Something has to hold a rubber bush down where the encoder lead leaves a motor's cast cover. The lead is pulled about by hand during fitting.

Take the lead's centre on the cover's flat pad as datum. The bush has a neck 9.4 mm across and, on the pad, a flange 11 mm across, 2.1 thick at the neck and rounded off to its rim, which should be pressed by 0.3. M2 threads lie at ±8.7 across the motor and ±5.2 along it, and their screw heads are 4 mm across. The flat pad is at least 22.4 mm wide, and along the motor there is room for 15.5 mm. Keep below 5 mm of height, screws aside. It is in plain sight, gets splashed, and 50,000 are needed a year.

A plate with a dome does this in one piece: the flat edge is screwed to the pad, and the dome presses the bush. In 0.8 mm DC01 it is a simple pressing, painted against rust.

The dome rises 1.8 mm inside, so the 2.1 mm flange is squeezed by the 0.3 asked. Its foot has a radius of 7.4 mm. That is as wide as a plate 15 mm long allows, and it leaves the screw heads on flat metal, since they come no nearer than 8.1 mm. Soft bends of 1.7 mm mean radius let the steel draw without tearing.

The centre hole is 9.4 mm, snug on the neck and smaller than the flange, which keeps the bush in. It is pierced after doming, which would otherwise stretch it. Four 2.4 mm holes take the screws. The outline is 22 × 15 mm with corners of 1.5.

The model, in CadQuery:

```python
"""Cable plate."""

from math import asin, cos, sin, sqrt
import cadquery as cq

CLEAR = {2: 2.4, 2.5: 2.9, 3: 3.4}
PLATE_W = 22
PLATE_L = 15
PLATE_T = 0.8
PLATE_CORNER = 1.5
PLATE_SCREWS, PLATE_HOLE = (10.4, 17.4), CLEAR[2]
DOME_R, DOME_H, DOME_BEND = 7.4, 1.8, 1.7
BUSH_D = 9.4
PLATE_HOLES = [(sx * PLATE_SCREWS[0] / 2, sy * PLATE_SCREWS[1] / 2) for sx in (1, -1) for sy in (1, -1)]


def dome(lift, reach=PLATE_W):
    """All that lies under the plate's underside (lift 0) or its top (lift = thickness)."""
    run = sqrt(4 * DOME_BEND * DOME_H - DOME_H**2)
    turn = asin(run / (2 * DOME_BEND))
    foot_r = DOME_BEND + PLATE_T / 2 - lift
    crest_r = DOME_BEND - PLATE_T / 2 + lift

    def foot(a):
        return (DOME_R - foot_r * sin(a), PLATE_T / 2 + DOME_BEND - foot_r * cos(a))

    def crest(a):
        return (DOME_R - run + crest_r * sin(a), PLATE_T / 2 + DOME_H - DOME_BEND + crest_r * cos(a))

    return (
        cq.Workplane("XZ")
        .moveTo(0, -PLATE_L)
        .lineTo(reach, -PLATE_L)
        .lineTo(reach, lift)
        .lineTo(DOME_R, lift)
        .threePointArc(foot(turn / 2), foot(turn))
        .threePointArc(crest(turn / 2), crest(0))
        .lineTo(0, DOME_H + lift)
        .close()
        .revolve(360, (0, 0), (0, 1))
    )


plate = (
    cq.Workplane("XY")
    .rect(PLATE_L, PLATE_W)
    .extrude(DOME_H + PLATE_T)
    .edges("|Z")
    .fillet(PLATE_CORNER)
    .faces(">Z")
    .workplane()
    .hole(BUSH_D)
    .pushPoints(PLATE_HOLES)
    .hole(PLATE_HOLE)
    .intersect(dome(PLATE_T))
    .cut(dome(0))
)

result = plate
```
